- The lower of two hot bars that weld battery pouch film. It heats the seam from below and holds a soft strip.
- Datum: the seam plane and the centre line of the upper bar's land, which is 5 mm wide and 200 long.
- Strip: silicone, 6 mm wide, with its top in the seam plane. It stands 1 mm out of the bar; its foot is 2 mm deep and widens to 7. It is changed by hand.
- Seat: a steel carrier 25 mm below the seam plane, 200 mm long, from 2.5 mm in front of the centre line to 21.5 behind. Four M4 screws come up through it, 15.5 mm behind the centre line and 30 and 90 to each side of mid-length, and reach 6.5 into the bar.
- Heater: a cartridge 8 × 198 mm, 800 W. Bar at 200 °C within 5 minutes.
- A screw-in thermocouple (M6), a thermal cut-out (M3, 24 mm apart) and an earth wire go on the rear.
- A tray ends 8.8 mm in front of the centre line.
- Film behind the seam must stay unsealed.
- Press force: up to 1,005 N. 100 a year.

Brass spreads the heater's warmth along the seam and mills easily. The bar weighs about 0.8 kg, so 180 K takes 0.8 × 380 × 180 = 55 kJ, or 70 s at 800 W before carrier and losses.

- **Groove:** a dovetail, 6 mm wide at the mouth and 7 at its root, grips the strip without glue. Lips 1.5 mm wide stand beside it, so the bar's front is 4.5 mm from the centre line and 4.3 from the tray.
- **Relief:** behind the lips the top slopes down to 6 mm below the seam plane, which keeps hot brass off the film there.
- **Heater bore:** 8 mm H7 right through, for close contact; three set screws hold the cartridge.
- **Fixing threads:** four M4, 8 mm deep, sit 15.5 mm behind the centre line. Under the heater they would break into its bore.
- **Sensors:** the thermocouple enters mid-length at the heater's height, with about 1 mm of brass left between the two bores.

CAD program (build123d, mm):

```python
"""Anvil bar, the lower one. Its dovetail groove carries the cushion, or strip, opposite the upper bar's land.

It is drawn upside down: z runs down from the seam plane, and the bar is fitted after half a turn about y.
The origin lies at mid-length on the front edge of the upper bar's land, 2.5 in front of the centre line.
"""

from math import radians, tan
from build123d import *

DOWN = (0, 0, -1)
RIGHT = (1, 0, 0)
BACK = (0, 1, 0)
FRONT = (0, -1, 0)
SIDES = (1, -1)  # right, left
PITCH = {3: 0.5, 4: 0.7, 5: 0.8, 6: 1, 8: 1.25}
DRILL_POINT = 140
BAR_L, BAR_D, BAR_H, LAND, RELIEF = 200, 24, 25, 5, 6
CUSHION_W, CUSHION_PROUD, ANVIL_LIP = 6, 1, 1.5
DOVETAIL_DEPTH, DOVETAIL_ANGLE = 2, 76  # the cushion's groove
DOVETAIL_W = CUSHION_W + 2 * DOVETAIL_DEPTH / tan(radians(DOVETAIL_ANGLE))
HEATER_D = 8
HEATER_Y = 9.5
HEATER_Z = 15.5
HEATER_SCREW_X = (-81, 0, 81)
BAR_SCREW_X = (-90, -30, 30, 90)
BAR_SCREW_Y = 18
CUT_OUT_X = -60
CUT_OUT_PITCH = 24
BAR_EARTH_X = -20
ON_BASE = (Align.CENTER, Align.CENTER, Align.MIN)


def facing(at, way, x=None):
    """A place at a point, with its z along a way."""
    return Plane(at, x_dir=x or (BACK if abs(way[0]) > 0.9 else RIGHT), z_dir=way).location


def holes(points, way, d, depth):
    with Locations(*[facing(at, way) for at in points]):
        Cylinder(d / 2, depth, align=ON_BASE, mode=Mode.SUBTRACT)


def cones(points, way, d, end_d, depth):
    with Locations(*[facing(at, way) for at in points]):
        Cone(d / 2, end_d / 2, depth, align=ON_BASE, mode=Mode.SUBTRACT)


def drilled(points, way, d, depth, angle=DRILL_POINT):
    """Blind holes that end in the drill's point."""
    holes(points, way, d, depth)
    cones([Vector(at) + Vector(way) * depth for at in points], way, d, 0, d / 2 / tan(radians(angle / 2)))


def tapped(points, way, d, depth):
    """Blind threads, drilled three pitches deeper."""
    holes(points, way, d, depth)
    drilled(points, way, round(d - PITCH[d], 1), depth + 3 * PITCH[d])


def outline(plane, corners):
    """A sketch through corners (u, v), or (u, v, radius) where they are rounded."""
    with BuildSketch() as sketch:
        Polygon(*[c[:2] for c in corners], align=None)
        for c in corners:
            if len(c) > 2:
                fillet(sketch.vertices().sort_by_distance((c[0], c[1], 0))[0], c[2])
    return plane * sketch.sketch


def prism(plane, corners, length, mode=Mode.ADD):
    extrude(outline(plane, corners), length, dir=plane.z_dir, mode=mode)


def bar_holes(front, side):
    """For heater, sensors and screws; side -1 is the bar that is fitted upside down."""
    holes([(-BAR_L / 2, HEATER_Y, HEATER_Z)], RIGHT, HEATER_D, BAR_L)  # H7, for the cartridge heater
    holes([(x, front, HEATER_Z) for x in HEATER_SCREW_X], BACK, 3, HEATER_Y - front)
    tapped([(x, BAR_SCREW_Y, BAR_H) for x in BAR_SCREW_X], DOWN, 4, 8)
    tapped([(0, BAR_D, HEATER_Z)], FRONT, 6, 5.5)  # thermocouple
    tapped([(side * x, BAR_D, HEATER_Z) for x in (BAR_EARTH_X, *[CUT_OUT_X + s * CUT_OUT_PITCH / 2 for s in SIDES])], FRONT, 3, 6.5)  # earth and cut-out


def cushion_section():
    half = [(CUSHION_W / 2, 0), (CUSHION_W / 2, CUSHION_PROUD), (DOVETAIL_W / 2, CUSHION_PROUD + DOVETAIL_DEPTH)]
    return [(LAND / 2 + s * y, z) for s in SIDES for y, z in half[::s]]


def make_cushion():
    """Evens out the pressure along the seam and over the cell's tabs; a wearing part, thumbed into its groove."""
    with BuildPart() as part:
        prism(Plane.YZ.offset(-BAR_L / 2), cushion_section(), BAR_L)
    return part.part


front, rear = (LAND / 2 - s * (CUSHION_W / 2 + ANVIL_LIP) for s in SIDES)
with BuildPart() as part:
    prism(Plane.YZ.offset(-BAR_L / 2), [(front, CUSHION_PROUD), (rear, CUSHION_PROUD), (rear + RELIEF - CUSHION_PROUD, RELIEF), (BAR_D, RELIEF),
                                        (BAR_D, BAR_H), (front, BAR_H)], BAR_L)
    add(make_cushion(), mode=Mode.SUBTRACT)
    bar_holes(front, -1)

result = part.part
```
